Each toy car has two identical axles, so we need 40,000 a year.

The axle turns dry in a hole through a 10 mm thick ABS rod. From the rod's middle plane, the hole is 8.0 mm for 1.4 mm each way, then opens at 2° toward both faces. A child passes the axle through and pushes a wheel on each end by hand. The wheels have cross-shaped slots 2.4 mm wide and 11.2 mm long. Sprung beads, 4.8 mm in from the wheel's inner face, narrow the slots to 2.2 mm. Wheel bosses are 7.75 or 10 mm long, and the axle should not stick out of either.

However hard the wheels are pushed on, they must not clamp the rod. The load is about 0.8 N an axle at up to 300 rpm. Friction matters a great deal, since thrust is tiny.

Acetal slides well on ABS without grease, so the axle is its own bearing. It is injection moulded, parted along two ribs.

The section is a cross 7.7 mm over ribs of 2.3 mm. The ribs slide in the 2.4 mm slots, and the beads pinch them by 0.1 mm.

Two round journals of 7.85 mm carry the load. They pass the 8.0 mm middle of the hole and then run in its wider mouths, with about 0.3 mm of play. Between them the ribs are cut down to 7.4 mm, so nothing else touches.

The journals' outer faces are 10.7 mm apart. The wheels stop on them, not on the rod, which leaves 0.7 mm of end play in all.

With the shorter bosses the outer faces are 10.7 + 2 × 7.75 = 26.2 mm apart. The axle is 26 mm long and ends just inside.

CAD program (build123d, mm):

```python
"""Cross axle. Two round journals run in the rod's hole, and their outer faces stop the wheels"""

import math
from build123d import *

GRID = 10
HALF = GRID / 2
BORE = 8
LEAD_IN = 0.3
STUD_CHAMFER = 0.4
CROSS_D = 7.7
CROSS_RIB = 2.3
CROSS_R = 0.6
AXLE_L = 26
END_PLAY = 0.7  # by which the axle's two journals stand out of the rod; the wheels stop on them
JOURNAL_D, JOURNAL_L, WAIST_D = BORE - 0.15, 2.3, 7.4


def rounded(*corners):
    """An outline from its corners (x, y), or (x, y, fillet) where one is rounded."""
    with BuildSketch() as outline:
        with BuildLine():
            Polyline(*[corner[:2] for corner in corners], close=True)
        make_face()
        for corner in corners:
            if corner[2:]:
                fillet(outline.vertices().sort_by_distance(corner[:2])[0], corner[2])
    return outline.sketch


def turned(*profile):
    """A round body about z, from its corners (radius, z)."""
    with BuildPart() as feature:
        revolve(Plane.XZ * rounded(*profile), axis=Axis.Z)
    return feature.part


def cross(length, rib):
    """The section of a cross axle, or of the slots that take one."""
    with BuildSketch() as section:
        Rectangle(length, rib)
        Rectangle(rib, length)
        fillet([v for v in section.vertices() if math.hypot(v.X, v.Y) < rib], CROSS_R)
    return section.sketch


def cross_shaft(start, end):
    """A cross axle along z, with a lead-in on the ribs' ends."""
    with BuildPart() as shaft:
        extrude(Plane.XY.offset(start) * cross(CROSS_D + 1, CROSS_RIB), amount=end - start)
        r, c = CROSS_D / 2, STUD_CHAMFER
        add(turned((0, start), (r - c, start), (r, start + c), (r, end - c), (r - c, end), (0, end)), mode=Mode.INTERSECT)
    return shaft.part


r, shoulder = JOURNAL_D / 2, HALF + END_PLAY / 2
inner = shoulder - JOURNAL_L
with BuildPart() as axle:
    add(cross_shaft(-AXLE_L / 2, AXLE_L / 2))
    add(turned((WAIST_D / 2, -inner), (BORE, -inner), (BORE, inner), (WAIST_D / 2, inner)), mode=Mode.SUBTRACT)
    journal = turned((0, inner), (WAIST_D / 2, inner), (r, inner + LEAD_IN), (r, shoulder - LEAD_IN), (WAIST_D / 2, shoulder), (0, shoulder))
    add([journal, mirror(journal, Plane.XY, mode=Mode.PRIVATE)])

result = axle.part
```
